Top plate of an assembly machine, on a frame 880 x 1,080 mm. Datum: middle of the frame's front edge, x right, y back.

- Frame threads M10: (±381, 59 and 1021)
- Pillars above, M8 threads in their feet: (±221, 95.8 and 346.9), (±80, 466.2 and 556.2)
- Feeder rods M12: x ±74 and ±370, y 670 and 970
- Post, four M8: (317±18, 555±29), 23 x 11 conduit between
- 40 mm pipe at (0, 295); M5 around it at (0, ±31), (±51.5, ±14)
- Cable entries, 32 mm holes: (±240, 290), (-55, 130), (±200, 400), (170, 350), (0, 830), (-300, 615), (205, 1015)

Two feeders, up to 50 kg each with their stands, shake at 100 Hz. The top is wiped daily and needs an earth point underneath. Limit 140 kg. Our mill travels 800 x 500. Twenty a year.

The shaking feeders want a heavy, stiff top, and the limit is 140 kg. Steel plate of 15.88 mm at 900 x 1,100 mm weighs 123 kg; 20 mm would weigh 155. The size leaves a 10 mm lip round the frame.

S235 is laser-cut to outline, with the cable, conduit and pipe openings. The plate is longer than the mill's travel, so the other holes are drilled and tapped in a jig.

The feeder rods screw straight into M12 threads through the plate, 15.88/1.75 = 9 turns. Post and chute fixings are tapped too. The pillars are held from below through 9 mm holes. The four M10 frame screws are countersunk, so no head stands up where the top is wiped. The pipe gets a 42 mm opening and the conduit one of 27. A blind M4 underneath takes the earth wire. The plate is polished and chromed for easy wiping.

The part in build123d (millimetres):

```python
"""Table."""

from collections import namedtuple
from functools import cache
from math import radians, sin, tan
from build123d import *

UP = (0, 0, 1)
DOWN = (0, 0, -1)
CUT = Mode.SUBTRACT
PLATE_16 = 15.88
PITCH = {3: 0.5, 4: 0.7, 5: 0.8, 6: 1, 8: 1.25, 10: 1.5, 12: 1.75, 16: 2}
CLEARANCE = {3: 3.4, 4: 4.5, 5: 5.5, 6: 6.6, 8: 9, 10: 11, 12: 13.5}
COUNTERBORE = {4: 8, 5: 10, 6: 11, 8: 15, 10: 18}
FLAT_HEAD = 2.24
DRILL_POINT = 118


def grid(xs, ys):
    return [(x, y) for x in xs for y in ys]


def pair(half, middle=0):
    return (middle - half, middle + half)


def shifted(points, *origins):
    return [(x + dx, y + dy) for dx, dy in origins for x, y in points]


def level(z, points):
    return [(x, y, z) for x, y in points]


CABINET_W = 880
CABINET_D = 1080
TABLE_LIP = 10
TUBE = 40
BAY_W = CABINET_W - 2 * TUBE
BAY_D = CABINET_D - 2 * TUBE
BAY_Y = CABINET_D / 2
GUSSET_HOLE = 19
TABLE_EARTH = (330, 780)
TABLE_SCREWS = grid(pair(BAY_W / 2 - GUSSET_HOLE), pair(BAY_D / 2 - GUSSET_HOLE, BAY_Y))
BUSH_HOLE = 32
BUSHES = {"left": (-240, 290), "right": (240, 290), "front": (-55, 130), "left rear": (-200, 400), "right rear": (200, 400), "press": (170, 350), "sensors": (0, 830), "left bowl": (-300, 615), "right bowl": (205, 1015)}
CHUTE_W = 75
HANGER_HOLE = 14
PIPE_Y = 295
PIPE_D = 40
PIPE_SCREWS, HANGER_SCREW_YS = grid([0], pair(31)), pair(14)
POST_AT = (317, 555)
POST_FOOT_SCREWS = grid(pair(18), pair(29))
POST_WAY = (11.1, 23.1)
PART_H = 6
WAY_H = PART_H + 1
WAY_WALL = 1
WAY_GAP = 1
STATION_AT, SLOPE = (0, 287, 915), 30
STATION = Pos(STATION_AT) * Rot(SLOPE, 0, 0)
PILLAR_X = 221
PILLAR_YS = (-230, 60)
PILLAR_TOPS = [(STATION * Pos(0, y, -PLATE_16)).position for y in PILLAR_YS]
TRACK_X = 80
PUSH_Z = 46
CHANNEL_H = 14
GUIDE_FLOOR, GUIDE_TOP = pair(CHANNEL_H / 2, PUSH_Z)
WAY_Z = GUIDE_FLOOR + WAY_WALL + WAY_H / 2
INLET_TO = 75
INLET_R = 40
INLET_LEAD = 20
INLET_BEND = (STATION * Pos(0, INLET_TO, WAY_Z)).position
TRACK_L = 280
TRACK_Y = INLET_BEND.Y + INLET_R * sin(radians(SLOPE)) + INLET_LEAD + WAY_GAP + TRACK_L / 2
RISERS = grid([0], pair(45))
BOWL_Y = 820
STAND_X = 222
STAND_RODS = grid(pair(148), pair(150))
Holes = namedtuple("Holes", "kind d at depth way blind head sunk cone", defaults=(DOWN, False, 0, 0, 0))


def tapped(size, at, depth, way=DOWN, blind=False):
    return Holes("tap", size, at, depth, way, blind)


def clear(size, at, depth, way=DOWN, sunk=0):
    return Holes("drill", CLEARANCE[size], at, depth, way, False, COUNTERBORE[size] if sunk else 0, sunk)


def countersunk(size, at, depth):
    return Holes("drill", CLEARANCE[size], at, depth, cone=round(FLAT_HEAD * size, 2))


def pilot(holes):
    """Diameter and full depth of the drill that goes before a tap or a reamer."""
    if holes.kind == "tap":
        return round(holes.d - PITCH[holes.d] + 0.01, 1), holes.depth + 3 * PITCH[holes.d] * holes.blind
    if holes.kind == "ream":
        return round(holes.d - (0.2 if holes.d < 13 else 0.5), 1), holes.depth + 2 * holes.blind
    return holes.d, holes.depth


def both(x, y):
    return grid(pair(x), [y])


CENTRE = [(0, 0)]
ALL_STAND_RODS = shifted(STAND_RODS, *both(STAND_X, BOWL_Y))
ALL_RISERS = shifted(RISERS, *both(TRACK_X, TRACK_Y))
TABLE_HOLES = {
    "frame": countersunk(10, level(0, TABLE_SCREWS), PLATE_16),
    "pillars": clear(8, level(-PLATE_16, grid(pair(PILLAR_X), [top.Y for top in PILLAR_TOPS]) + ALL_RISERS), PLATE_16, UP),
    "earth": tapped(4, level(-PLATE_16, [TABLE_EARTH]), 8, UP, True),
    "stands": tapped(12, level(0, ALL_STAND_RODS), PLATE_16),
    "post": tapped(8, level(0, shifted(POST_FOOT_SCREWS, POST_AT)), PLATE_16),
    "chute": tapped(5, level(0, shifted(PIPE_SCREWS + grid(pair(CHUTE_W / 2 + HANGER_HOLE), HANGER_SCREW_YS), (0, PIPE_Y))), PLATE_16),
}


def boss(d, length, at=(0, 0, 0), way=UP, mode=Mode.ADD, to=None):
    """A cylinder, or a cone that ends at the diameter 'to'."""
    with Locations(Plane(origin=at, z_dir=way)):
        if to is None:
            Cylinder(d / 2, length, align=(Align.CENTER, Align.CENTER, Align.MIN), mode=mode)
        else:
            Cone(d / 2, to / 2, length, align=(Align.CENTER, Align.CENTER, Align.MIN), mode=mode)


def pad(width, height, zs, radius=0, at=CENTRE, mode=Mode.ADD):
    with BuildSketch(Plane.XY.offset(zs[0])) as outline:
        with Locations(*at):
            RectangleRounded(width, height, radius) if radius else Rectangle(width, height)
    extrude(outline.sketch, zs[1] - zs[0], mode=mode)


def drill(*groups):
    for holes in groups:
        core, reach = pilot(holes)
        for at in holes.at:
            boss(holes.d, holes.depth, at, holes.way, CUT)
            if holes.sunk:
                boss(holes.head, holes.sunk, at, holes.way, CUT)
            if holes.cone:
                boss(holes.cone, holes.cone / 2, at, holes.way, CUT, to=0)
            if holes.blind:
                boss(core, reach, at, holes.way, CUT)
                boss(core, core / 2 / tan(radians(DRILL_POINT / 2)), Vector(at) + Vector(holes.way) * reach, holes.way, CUT, to=0)


@cache
def make_table():
    with BuildPart() as piece:
        pad(CABINET_W + 2 * TABLE_LIP, CABINET_D + 2 * TABLE_LIP, (-PLATE_16, 0), 3, [(0, BAY_Y)])
        with BuildSketch():  # ways for tubes, cables and the finished parts
            with Locations(*BUSHES.values()):
                Circle(BUSH_HOLE / 2)
            with Locations(POST_AT):
                Circle(POST_WAY[1] / 2 + 2)
            with Locations((0, PIPE_Y)):
                Circle(PIPE_D / 2 + 1)
        extrude(amount=-PLATE_16, mode=CUT)
        drill(*TABLE_HOLES.values())
    return piece.part


result = make_table()
```
